In a toy robot whose feet roll, the thigh shell is one bar of a parallelogram leg; a link inside it is the other. This is the half next to the pelvis. Datum: hip axis at the seam, X rearward, Z toward the pelvis; sizes in mm.

- Hip pin: 5 diameter; pelvis flank at Z 14.6.
- Rocker ball: 5.6 diameter at X 10, Z 19.5 to 19.9; it must follow the thigh with little play and slide along Z. Round it the pelvis flank is open, 8.2 above and below the hip and from X 4.4 to 15.2, less about 3 at each corner.
- Knee: boot journal 10.4 diameter, 49 below the hip. Round it the boot's cheek, a boss of 18.6 diameter, begins at Z 9.9. A 4 mm pin swings round it at 12.6 radius.
- Link sleeve: 8 diameter, passes through to the pelvis and swings 18° each way at 12.6 radius from the hip; this stops the stride.
- A two-wire lead, plug already on, passes from the pelvis 8.2 above the hip down to the knee.
- The outer half closes it with screws and rim pins.
- Loads: 116 N at the hip, 25 N up or down at the ball.
- 200,000 a year.

Four things reach the pelvis through this wall, so I made it flat beside the pelvis, 12.8 mm from the seam, and let the thigh's bulge begin below.

- Hip: a hub reaches to 14.35 mm, which leaves about 0.25 mm to the pelvis. Only its last 3 mm bears on the pin, at 5.12 mm bore; 116 / (5 × 3) = 7.7 MPa. The rest is relieved.
- Rocker: a 9.4 mm tube stands out to 22.3 mm, with a bore about 0.1 mm wider than the ball. At 25 N and a lever of 7 mm its root sees about 2.2 MPa.
- Link: a curved slot, 8.2 mm wide, lets the sleeve through, and its ends stop the stride at 18°.
- Lead: a 2.2 mm slit open to the seam, so the wire is laid in and no plug has to pass a hole.

Moulded ABS at 1.5 mm does all this in one piece. Inside the shell, the corners round the flat and above the knee and the roots of the larger bosses are rounded against cracks. Outside, the hub and the rocker tube meet the flat in sharp corners, and at the tube that is a weak spot: its 25 × 7 = 175 N mm bends a wall of only 1.5 mm. Taken as a stiff boss in a clamped round plate 20 mm across, the wall sees about 1.15 × 175 / (10 × 1.5²) = 9 MPa. A sharp corner can triple that to 27, too much under a load that reverses for ABS, which breaks at about 40. Both corners must get a radius of 0.4 mm, which still fits in the 0.9 mm between hub and tube; it brings the factor down to about 2 and the peak to about 18 MPa.

The model, in CadQuery:

```python
"""Thigh inner right."""

import math
import cadquery as cq

LIMB_WALL = 1.5
DRAFT, PIN_DRAFT, SKIN_DRAFT = (math.tan(math.radians(a)) for a in (1.2, 1, 2))
SHUT_OFF = math.tan(math.radians(3.5))  # the lean of an opening's edge, beside which the mould's halves shut on each other
CORNER_R, ROOT_R = 0.75, 0.5  # the inside corners between walls, and the roots of bosses and ribs
FAR = 45  # beyond the outside of every shell
SCREW_L = 8
PILOT_D = 1.8
CLEAR_D = 2.5
WELL_D = 5
BOSS_D, WELL_BOSS_D, SPIGOT_D, SPIGOT_H, SEAT_H = 4.6, 7.4, 4, 1, 2.6
PILOT_L = SCREW_L + 0.6  # from under the head to the floor of its pilot hole
DOWEL_D, DOWEL_H, DOWEL_PLAY, DOWEL_BOSS_D = 1.8, 2.2, 0.1, 3.8  # rim pins keep each seam flush; the bosses round their holes
LEAD_IN = 0.5  # at the mouth of a bearing
PLAY = 0.2
THIGH_L = 49
LEG_X = 32
LINK_AT = (-12, -4)  # the link's pivots from hip and knee, as far ahead as the pelvis reaches
STRIDE = 18
DRIVE_R = 10  # the thigh's drive socket behind the hip axis
PELVIS_W = 17.6
HIP_PIN_D = 5
KNEE_PIN_D = 4
LEAD_SLIT, WIRE_UP, KNEE_WIRE_D = 2.2, 8.2, 4.2  # the motor's lead is laid in from the seams
DRIVE_BALL_D = 5.6
THIGH = [(-47, -25, 9.5, 13.3, 2.7, 3.3), (-38, -28.5, 11, 15.5, 2.6, 3.2), (-29, -29.3, 13, 17.3, 2.6, 3.2),
         (-19, -27.8, 14.3, 17.6, 2.6, 3.2), (-10, -25, 15.5, 17.3, 2.7, 3.3), (0, -20.5, 15.5, 15.7, 2.8, 3.4),
         (7, -16, 13, 13, 2.7, 3.3), (11.5, -10.5, 9.5, 9.3, 2.5, 3.1), (14, -4.5, 4.5, 4.5, 2.3, 2.9)]
THIGH_SIDE = [(-34, 20), (-34, -28), (-23, -42.2), (-9, -46), (20, -46), (20, 20)]
HIP_FLAT, HIP_FLAT_Y = 12.8, -14.5
TONGUE, KNEE_H = [(-18.5, -38), (-18.5, -53), (-14.5, -61.5), (-9.5, -63.4), (-4, -63.4), (0, -61.3), (6, -55), (8.2, -49), (8.2, -38)], 9.7
THIGH_STEP = [(-2.7, -23.5), (9, -23.5), (6, -37), (0, -34.5), (-2.7, -27.5)]
THIGH_LINE = (-20, -8.5, 6.5, 7.2)
PLATE_SCREW, REAR_SCREW = (0, -15, 2), (6.5, -27, 0)
THIGH_DOWELS, HIP_HUB_D, SOCKET_D, SOCKET_END_X = [(-26.7, -30), (-6, 10.3)], 8.4, 9.4, 9.7
SLEEVE_D = 8
KNEE_BOSS_D = 18.6
KNEE_JOURNAL_D = 10.4
BEARING_PLAY = 0.12


def polar(radius, angle, centre=(0, 0)):
    a = math.radians(angle)
    return (centre[0] + radius * math.cos(a), centre[1] + radius * math.sin(a))


def rect(x0, x1, y0, y1):
    return [(x0, y0), (x1, y0), (x1, y1), (x0, y1)]


def grown(outline, by):
    """The outline with each side moved outward."""
    n = len(outline)
    way = math.copysign(1, sum(outline[i - 1][0] * outline[i][1] - outline[i][0] * outline[i - 1][1] for i in range(n)))
    normals = [cq.Vector(b[1] - a[1], a[0] - b[0]).normalized() * way for a, b in zip(outline, [*outline[1:], outline[0]])]
    moves = [(normals[i - 1] + normals[i]) * (by / (1 + normals[i - 1].dot(normals[i]))) for i in range(n)]
    return [(x + m.x, y + m.y) for (x, y), m in zip(outline, moves)]


def solid_of(faces):
    return cq.Solid.makeSolid(cq.Shell.makeShell(faces))


def face_of(edges):
    return cq.Face.makeFromWires(cq.Wire.assembleEdges(edges))


def polyhedron(*rings):
    polygons = [rings[0], rings[-1], *([a[i - 1], a[i], b[i], b[i - 1]] for a, b in zip(rings, rings[1:]) for i in range(len(a)))]
    return solid_of([cq.Face.makeFromWires(cq.Wire.makePolygon([cq.Vector(*p) for p in polygon], close=True)) for polygon in polygons])


def block(outline, root, tip, draft=DRAFT):
    """A drafted prism along Z that has this outline at its tip."""
    return polyhedron([(*p, tip) for p in outline], [(*p, root) for p in grown(outline, draft * abs(root - tip))])


def peg(at, d, root, tip, draft=PIN_DRAFT):
    """A drafted round along Z that has this diameter at its tip."""
    length, start, way = abs(root - tip), cq.Vector(at[0], at[1], tip), cq.Vector(0, 0, root - tip)
    if not draft:
        return cq.Solid.makeCylinder(d / 2, length, start, way)
    return cq.Solid.makeCone(d / 2, d / 2 + draft * length, length, start, way)


def spun(profile, at=(0, 0)):
    """A profile of (radius, z) revolved about Z."""
    return cq.Workplane("XZ", origin=(at[0], at[1], 0)).polyline(profile).close().revolve()


def bore(at, d, mouth, bottom, lead=LEAD_IN):
    """A straight hole along Z with a lead-in at its mouth."""
    step, r = math.copysign(1, bottom - mouth), d / 2
    return spun([(0, mouth - step / 10), (r + lead + 0.1, mouth - step / 10), (r, mouth + step * lead), (r, bottom), (0, bottom)], at)


def plate(outline, top, inset=0):
    """An armour plate that stands on the parting: a flat top, and a bevel round it. With inset: the hollow under it."""
    wide, top, floor = 1 - inset / 2, top - inset, -1 if inset else 0
    rings = [(-wide, top), (0, top - wide), (DRAFT * (top - wide - floor), floor)]
    return polyhedron(*([(x, y, z) for x, y in grown(outline, by - inset)] for by, z in rings))


def row_at(rows, y, smooth=True):
    """The row at y, on curves that pass through the given rows and never overshoot them."""
    y = min(max(y, rows[0][0]), rows[-1][0])
    k = max(i for i in range(len(rows) - 1) if rows[i][0] <= y)
    rate = lambda i, c: (rows[i + 1][c] - rows[i][c]) / (rows[i + 1][0] - rows[i][0])
    h, out = rows[k + 1][0] - rows[k][0], []
    t = (y - rows[k][0]) / h
    for c, (a, b) in enumerate(zip(rows[k], rows[k + 1])):
        m = rate(k, c)
        p, q = (2 * m * n / (m + n) if m * n > 0 else 0 for n in (rate(max(k - 1, 0), c), rate(min(k + 1, len(rows) - 2), c))) if smooth else (m, m)
        out.append((1 + 2 * t) * (1 - t) ** 2 * a + t * t * (3 - 2 * t) * b + h * t * (1 - t) * ((1 - t) * p - t * q))
    return out


def row_inside(rows, y, inset):
    """The row at y of the surface that lies inset under the skin."""
    near = [(row_at(rows, y + inset * math.sin(t)), inset * math.cos(t)) for t in (math.radians(a) for a in range(-90, 91, 9 if inset else 90))]
    pick = min if inset > 0 else max
    return [y, *(way * pick(way * r[c] - back for r, back in near) for c, way in ((1, -1), (2, 1), (3, 1))), *row_at(rows, y)[4:]]


def section(points, y, shear):
    """A half section across Y at y: a smooth arch inside the points (x, z), which are the poles of a uniform cubic spline."""
    p = [cq.Vector(x, y + shear * (z - points[0][1]), z) for x, z in points]
    knots = [p[0], (p[1] * 3 + p[2] * 7 + p[3] * 2) * (1 / 12),
             *((a + b * 4 + c) * (1 / 6) for a, b, c in zip(p[2:-4], p[3:-3], p[4:-2])),
             (p[-4] * 2 + p[-3] * 7 + p[-2] * 3) * (1 / 12), p[-1]]
    tangents = [(p[1] - p[0]) * 3, (p[-1] - p[-2]) * 3]
    return cq.Edge.makeSpline(knots, tangents=tangents, parameters=[float(i) for i in range(len(knots))], scale=False)


def lofted(arches):
    """The solid under a loft of arches, shut by flat ends and a flat parting face."""
    loft = cq.Solid.makeLoft([cq.Wire.assembleEdges([a]) for a in arches])
    skin = next(f for f in loft.Faces() if f.geomType() == "BSPLINE")
    ends = [arches[0], arches[-1]]
    sills = [cq.Edge.makeLine(a.endPoint(), a.startPoint()) for a in ends]
    rims = sorted(skin.Edges(), key=lambda e: e.positionAt(0.5).z)[:2]
    return solid_of([skin, *(face_of([a, sill]) for a, sill in zip(ends, sills)), face_of([*rims, *sills])])


def dome(rows, inset=0, crown=0.55, count=16):
    """Half of a flowing body through rows (y, x0, x1, top, fullness at x0, at x1); 2 is an ellipse, 6 nearly square. With inset: the room inside, or a skin outside."""
    start, end = rows[0][0] + inset, rows[-1][0] - inset
    fine = [row_inside(rows, start + (end - start) * k / 60, inset) for k in range(61)]
    run = [0]
    for a, b in zip(fine, fine[1:]):
        run.append(run[-1] + math.hypot(b[0] - a[0], max(abs(u - v) for u, v in zip(a[1:4], b[1:4]))))
    laid, base, arches = [(s, *r) for s, r in zip(run, fine)], -0.5 * (inset > 0), []
    for k in range(count):
        s = run[-1] * k / (count - 1)
        _, y, x0, x1, top, n0, n1 = row_at(laid, s, False)
        steep = 2 / (row_at(laid, min(s + 1, run[-1]), False)[1] - row_at(laid, min(s + 1, run[-1]) - 2, False)[1] + 0.3)
        middle, points = x0 + crown * (x1 - x0), []
        for angle in range(0, 181, 15):
            c, up, n = abs(math.cos(math.radians(angle))), math.sin(math.radians(angle)) * (angle < 180), n0 if angle < 90 else n1
            r, reach = (c ** n + up ** n) ** (-1 / n), (x0 if angle < 90 else x1) - middle
            rise = (top - base) * r * up
            points.append((middle + (reach - math.copysign(SKIN_DRAFT * max(steep, 1) * rise, reach)) * r * c, base + rise))
        arches.append(section(points, y, DRAFT * (1 - 2 * k / (count - 1))))
    return lofted(arches)


def height(rows, x, y, lift=0, crown=0.55):
    """How high a dome's skin stands over (x, y), or a surface that is lifted off the skin."""
    _, x0, x1, top, n0, n1 = row_inside(rows, y, -lift)
    middle = x0 + crown * (x1 - x0)
    t, n = ((middle - x) / (middle - x0), n0) if x < middle else ((x - middle) / (x1 - middle), n1)
    return lift + (top - lift) * max(1 - t ** n, 0) ** (1 / n)


def stencil(rows, outline, rise, bevel):
    """The prism that bounds a panel on a dome, with its flanks bevelled where they cross the skin."""
    def ring(by, level):
        corners = [cq.Vector(*p) for p in grown(outline, by)]
        sides = [[a + (b - a) * (k / 3) for k in range(4)] for a, b in zip(corners, corners[1:] + corners[:1])]
        return [cq.Edge.makeSpline([cq.Vector(p.x, p.y, level(p)) for p in side], parameters=[0.0, 1.0, 2.0, 3.0]) for side in sides]

    rings = [ring(-bevel, lambda p: FAR), ring(-bevel, lambda p: height(rows, p.x, p.y, 1.6 * rise)),
             ring(bevel, lambda p: height(rows, p.x, p.y, -0.6 * rise)), ring(bevel + DRAFT * FAR, lambda p: -10)]
    flanks = [cq.Face.makeRuledSurface(a, b) for upper, lower in zip(rings, rings[1:]) for a, b in zip(upper, lower)]
    return solid_of([*flanks, face_of(rings[0]), face_of(rings[-1])])


def panel(rows, outline, rise, bevel=0.8):
    """A raised panel that follows a dome's skin."""
    return dome(rows, -rise).intersect(stencil(rows, outline, rise, bevel))


def rooted(room, *bosses, above=3, radius=ROOT_R):
    """A shell's room less these bosses and ribs, each rounded at its root on the wall."""
    rest = room.cut(*bosses)

    def is_root(edge):
        middle = edge.positionAt(0.5)
        if edge.geomType() == "LINE" or middle.z <= above:
            return False
        return any(cq.Vertex.makeVertex(*middle.toTuple()).distance(b) < 0.01 for b in bosses)

    return rest.fillet(radius, [e for e in rest.Edges() if is_root(e)])


def post(at, face):
    """A screw boss, cored down to the wall that it stands on."""
    return peg(at, BOSS_D, FAR, face).cut(peg(at, 1.1, face - 1, face + 16))


def pilot_hole(screw):
    z, depth = screw[2], PILOT_L - SEAT_H
    r, lean = PILOT_D / 2, PIN_DRAFT * depth / 2
    return spun([(0, z - 2), (1.2, z - 2), (1.2, z - SPIGOT_H), (r + lean, z - 0.6), (r - lean, z + depth), (0, z + depth)], screw)


def screw_well(screw):
    z, socket, r = -screw[2], (SPIGOT_D + PLAY) / 2, CLEAR_D / 2
    return spun([(0, z - 1), (socket + 0.3, z - 1), (socket + 0.3, z), (socket, z + 0.3), (socket, z + SPIGOT_H), (r, z + SPIGOT_H), (r, z + SEAT_H),
                 (WELL_D / 2, z + SEAT_H), (WELL_D / 2 + PIN_DRAFT * (FAR - z), FAR), (0, FAR)], screw)


def thigh_skin(inset=0):
    body = dome(THIGH, inset, count=20).intersect(block(grown(THIGH_SIDE, -inset - DRAFT * 20), -2, 20))
    y, z = HIP_FLAT_Y - inset / 2, HIP_FLAT - inset
    flat = (
        cq.Workplane("YZ", origin=(-40, 0, 0))
        .polyline([(20, z), (y, z), (y - 8, z + 8), (20, z + 8)])
        .close()
        .extrude(80)
        .edges(cq.selectors.NearestToPointSelector((0, y, z)))
        .fillet(LIMB_WALL + inset)
        .val()
    )
    body = rooted(body, flat, radius=CORNER_R) if inset else body.cut(flat)
    knee_boss = peg((0, -THIGH_L), KNEE_BOSS_D + 0.8 + 2 * inset, FAR, KNEE_H - inset - 0.05)
    return body.cut(knee_boss).fuse(plate(TONGUE, KNEE_H, inset))


def pin_way(pivot, d, root, tip, past=0):
    """The slot in which the link's sleeve, or its knee pin, swings about a pivot; its ends stop the stride, unless they lie past it."""
    radius, middle, half = math.hypot(*LINK_AT), math.degrees(math.atan2(LINK_AT[1], LINK_AT[0])), (d + PLAY) / 2
    swing = STRIDE - math.degrees(PLAY / 2 / radius) + 0.1 + past
    at = lambda out, side: polar(radius + out, middle + side * swing)
    end = lambda side: polar(half, middle + side * (swing + 90), at(0, side))
    return (
        cq.Workplane("XY", origin=(*pivot, tip))
        .moveTo(*at(half, -1))
        .threePointArc(at(half, 0), at(half, 1))
        .threePointArc(end(1), at(-half, 1))
        .threePointArc(at(-half, 0), at(-half, -1))
        .threePointArc(end(-1), at(half, -1))
        .close()
        .extrude(root - tip)
    )


def knee_wire_way():
    start, end = (cq.Vector(*polar(r, -62, (0, -THIGH_L)), 0) for r in (10, 5.5))
    return cq.Solid.makeCylinder(KNEE_WIRE_D / 2, (end - start).Length, start, end - start)


def hip_wire_way():
    """The slit, from the seam behind the thigh's crown to above the hip, into which the motor's lead is laid."""
    a, b, tall = (0.6, WIRE_UP), (14, WIRE_UP + 3), HIP_FLAT + 3
    length, heading = math.dist(a, b), math.degrees(math.atan2(b[1] - a[1], b[0] - a[0]))
    wide = LEAD_SLIT + 2 * SHUT_OFF * tall
    return (
        cq.Workplane("XY", origin=((a[0] + b[0]) / 2, (a[1] + b[1]) / 2, -1))
        .slot2D(length + wide, wide, heading)
        .workplane(offset=tall)
        .slot2D(length + LEAD_SLIT, LEAD_SLIT, heading)
        .loft(ruled=True)
    )


reach, hub = LEG_X - SOCKET_END_X, LEG_X - PELVIS_W - 0.05
hip, knee, socket = (0, 0), (0, -THIGH_L), (DRIVE_R, 0)

room = thigh_skin(LIMB_WALL)
above_knee = (
    cq.Workplane(obj=room)
    .edges("%BSPLINE")
    .filter(lambda e: e.positionAt(0.5).x < LINK_AT[0] and e.positionAt(0.5).y < THIGH_SIDE[1][1] and e.positionAt(0.5).z > 3)
    .vals()
)
room = rooted(room.fillet(CORNER_R, above_knee), peg(REAR_SCREW, WELL_BOSS_D, FAR, -REAR_SCREW[2]), peg(hip, HIP_HUB_D, FAR, -1))
room = room.cut(post(PLATE_SCREW, PLATE_SCREW[2]), *(peg(at, DOWEL_BOSS_D, FAR, -1) for at in THIGH_DOWELS))

thigh = (
    cq.Workplane(obj=thigh_skin())
    .union(panel(THIGH, THIGH_STEP, 1))
    .cut(block(rect(*THIGH_LINE), 15, -0.4, PIN_DRAFT).cut(dome(THIGH, 0.35)))
    .union(peg(hip, HIP_HUB_D, HIP_FLAT - 1, hub))
    .union(peg(socket, SOCKET_D, 5, reach))
    .cut(room)
    .cut(bore(knee, KNEE_JOURNAL_D + PLAY, KNEE_H, -1, 0.3))
    .cut(pin_way(knee, KNEE_PIN_D + PLAY, FAR, -1, 1))
    # the hip's bearing is the last 3 mm, next to the pelvis
    .cut(bore(hip, HIP_PIN_D + BEARING_PLAY, hub, hub - 4))
    .cut(peg(hip, HIP_PIN_D + BEARING_PLAY + 0.02, -1, hub - 3.5))
    .cut(pin_way(hip, SLEEVE_D, FAR, 2))
    .cut(hip_wire_way())
    .cut(peg(socket, DRIVE_BALL_D, reach + 1, HIP_FLAT, PIN_DRAFT / 2))
    .cut(bore(socket, DRIVE_BALL_D, reach, reach - 1.2, 0.9))
    .cut(knee_wire_way())
    .union(peg(PLATE_SCREW, SPIGOT_D, PLATE_SCREW[2] + 0.5, PLATE_SCREW[2] - SPIGOT_H, 0))
    .cut(pilot_hole(PLATE_SCREW))
    .cut(screw_well(REAR_SCREW))
)
for at in THIGH_DOWELS:
    thigh = thigh.cut(bore(at, DOWEL_D + DOWEL_PLAY, 0, DOWEL_H + 0.5, 0.3))

result = thigh
```
